At each corner of a driverless vehicle, two free-turning bumper rollers are stacked on one upright 12 mm pin, so that the vehicle slides along a kerb or pallet that it touches. The stack stands between two plates 96 mm apart, whose ends are rounded to 27 mm about the pin, and must touch first. A plastic bush, 54.08 mm across and 8.9 mm long with its boss, is pressed 8 mm deep into each end of a roller, and the boss stands 0.9 mm proud of it. The drives can push one roller against an obstacle with 480 N, outdoors and in the wet. We need 400 a year.

To touch before plates of 27 mm radius, the roller is 60 mm across and so stands 3 mm proud. Two rollers of 46 mm, with four bush faces of 0.9 mm, make a stack of 95.6 mm, which leaves 0.4 mm to turn freely between the plates.

I turn it from aluminium tube, since a solid bar would mostly become chips. The bore is 52 mm, and a seat of 54 mm, 8 mm deep, is cut at each end; the 1 mm step stops the bush. Taken as a ring squeezed between two points, 480 N gives about 40 MPa in the 4 mm and 3 mm walls, which 6061-T6 bears easily. A 0.5 mm lead-in starts the bush, and a 1.5 mm chamfer takes the sharp edge off the outside. It stays bare, since 6061 weathers well and a coating would soon be scraped off.

The model, in CadQuery:

```python
"""Roller."""

import cadquery as cq

LEAD_IN = 0.5
ROLLER_D, ROLLER_H, ROLLER_BORE, ROLLER_CHAMFER = 60, 46, 52, 1.5
BUSH_D = 54
BUSH_H = 8

ROLLER_EDGE = [(ROLLER_D / 2 - ROLLER_CHAMFER, ROLLER_H / 2), (ROLLER_D / 2, ROLLER_H / 2 - ROLLER_CHAMFER)]
ROLLER_SEAT = [(BUSH_D / 2 + LEAD_IN, ROLLER_H / 2), (BUSH_D / 2, ROLLER_H / 2 - LEAD_IN), (BUSH_D / 2, ROLLER_H / 2 - BUSH_H), (ROLLER_BORE / 2, ROLLER_H / 2 - BUSH_H)]

end = ROLLER_SEAT[::-1] + ROLLER_EDGE
roller = (
    cq.Workplane("XZ")
    .polyline(end + [(r, -z) for r, z in reversed(end)])
    .close()
    .revolve(360, (0, 0), (0, 1))
)

result = roller
```
